At the top of each small outrunner motor, this part joins the shaft, magnet ring and two propeller blades; four motors per aircraft make 400,000 a year. With z = 0 at its top face on the rotor axis, it takes a shaft 2.02 mm in diameter, bears on a bearing's inner ring 2.9 mm across at z −3.4, and carries a steel ring of 17 mm outside and 15.8 mm bore whose upper edge is at z −1.2, with twelve magnets inside it, each 0.7 mm thick and 23° wide, their tops at z −2.8. Two M1.6 screws with 2.4 mm of thread enter from above at 4.5 mm either side of the axis, each blade pulling outward with about 21 N at 12,000 rpm, while the coils below reach z −3.1 and need cooling air.

Twelve magnet pockets and four air windows would be slow to mill 400,000 times, so the cap is die-cast in A380 aluminium. Apart from the threads, only the faces that set running truth are cut: spigot, ring seat, nose and shaft bore, all in one chucking.

The bore is 2.0 mm across and 3.4 mm long, which gives the shaft a 0.02 mm press. The nose is 2.9 mm across, so it touches only the bearing's inner ring.

The plate is 1.2 mm thick, too thin for the blade screws. A beam 3.6 mm wide deepens it to 2.5 mm under them, enough for the whole thread and still 0.6 mm above the coils.

Two spokes 3.8 mm wide carry the screws. The other two are only 1.5 mm, which leaves more window for air.

The spigot is 15.76 mm, with 0.02 mm a side for adhesive. Its pockets are 23.6° wide; they space the magnets and stop them at the right height.

CAD program (CadQuery, mm):

```python
"""Bell cap. Heights here count from the motor's foot: the top face, z = 0 in the brief, lies at z = 12.5."""

import math
import cadquery as cq

BELL_D = 17
BELL_TOP = 12.5
CAP_T = 1.2
WINDOW_R, NARROW_SPOKE, WIDE_SPOKE, WINDOW_CORNER = (2.6, 6.9), 1.5, 3.8, 0.8
RING_WALL, SPIGOT_L, CAP_BOSS_D, CAP_BOSS_H, HUB_D, NOSE_D, NOSE_H = 0.6, 1.6, 3.6, 2.5, 4.6, 2.9, 0.4
POLES = 12
MAGNET_ARC = 23
GLUE = 0.02
COMB_H, COMB_PLAY = 0.7, 0.3  # teeth on the spigot space the magnets, with so many degrees to spare
TUBE_TOP = 8.5
MOUNT_D = 1.6
SHAFT_D = 2
BEARING_LIP = 0.6
RING_BORE = BELL_D - 2 * RING_WALL
CAP_NOSE = TUBE_TOP + BEARING_LIP
MAGNET_TOP = BELL_TOP - CAP_T - SPIGOT_L
PIVOT_R = 4.5


def turned(points):
    """A solid of revolution about z, from its outline as (radius, z)."""
    return cq.Workplane("XZ").polyline(points).close().revolve(360, (0, 0, 0), (0, 1, 0))


def bell_windows():
    base = cq.Workplane("XY", origin=(0, 0, BELL_TOP - CAP_T))
    spokes = base.rect(BELL_D, WIDE_SPOKE).extrude(CAP_T).union(base.rect(NARROW_SPOKE, BELL_D).extrude(CAP_T))
    windows = base.circle(WINDOW_R[1]).circle(WINDOW_R[0]).extrude(CAP_T).cut(spokes)
    windows = (
        windows.edges("|Z")
        .filter(lambda e: math.hypot(e.Center().x, e.Center().y) > WINDOW_R[0] + 1)
        .fillet(WINDOW_CORNER)
    )
    return (
        windows.edges("|Z")
        .filter(lambda e: math.hypot(e.Center().x, e.Center().y) < WINDOW_R[0] + 0.01)
        .fillet(0.4)
    )


def ring_sector(inner, outer, top, height, arc):
    return (
        cq.Workplane("XZ")
        .moveTo(inner, top - height)
        .rect(outer - inner, height, centered=False)
        .revolve(arc, (0, 0, 0), (0, 1, 0))
    )


def cap_casting(stock=0):
    """The bell's cap before its holes, with stock on the faces that are turned."""
    under, nose, spigot = BELL_TOP - CAP_T, CAP_NOSE, RING_BORE / 2 - GLUE + stock
    comb = MAGNET_TOP - COMB_H
    cap = turned([(0, BELL_TOP), (BELL_D / 2 - 0.35, BELL_TOP), (BELL_D / 2, BELL_TOP - 0.35), (BELL_D / 2, under - stock), (spigot, under - stock),
                  (spigot, comb + 0.2), (spigot - 0.2, comb), (WINDOW_R[1] + 0.3, comb), (WINDOW_R[1] + 0.1, under),
                  (HUB_D / 2, under), (HUB_D / 2 - 0.1, nose + NOSE_H), (NOSE_D / 2, nose + NOSE_H), (NOSE_D / 2, nose - stock), (0, nose - stock)])
    # pockets that space the magnets and stop them
    pocket = ring_sector(WINDOW_R[1], BELL_D / 2, MAGNET_TOP, 2 * COMB_H, MAGNET_ARC + 2 * COMB_PLAY)
    for i in range(POLES):
        cap = cap.cut(pocket.rotate((0, 0, 0), (0, 0, 1), i * 360 / POLES - COMB_PLAY))
    # beam that takes the blade screws
    beam = (
        cq.Workplane("XY", origin=(0, 0, under))
        .slot2D(2 * PIVOT_R + CAP_BOSS_D, CAP_BOSS_D)
        .extrude(-(CAP_BOSS_H - CAP_T), taper=4)
    )
    return cap.union(beam).cut(bell_windows())


result = (
    cap_casting()
    .faces(">Z").workplane(origin=(0, 0, BELL_TOP))
    .hole(SHAFT_D)
    .faces(">Z").workplane(origin=(0, 0, BELL_TOP))
    .pushPoints([(PIVOT_R, 0), (-PIVOT_R, 0)])
    .hole(MOUNT_D)
)
```
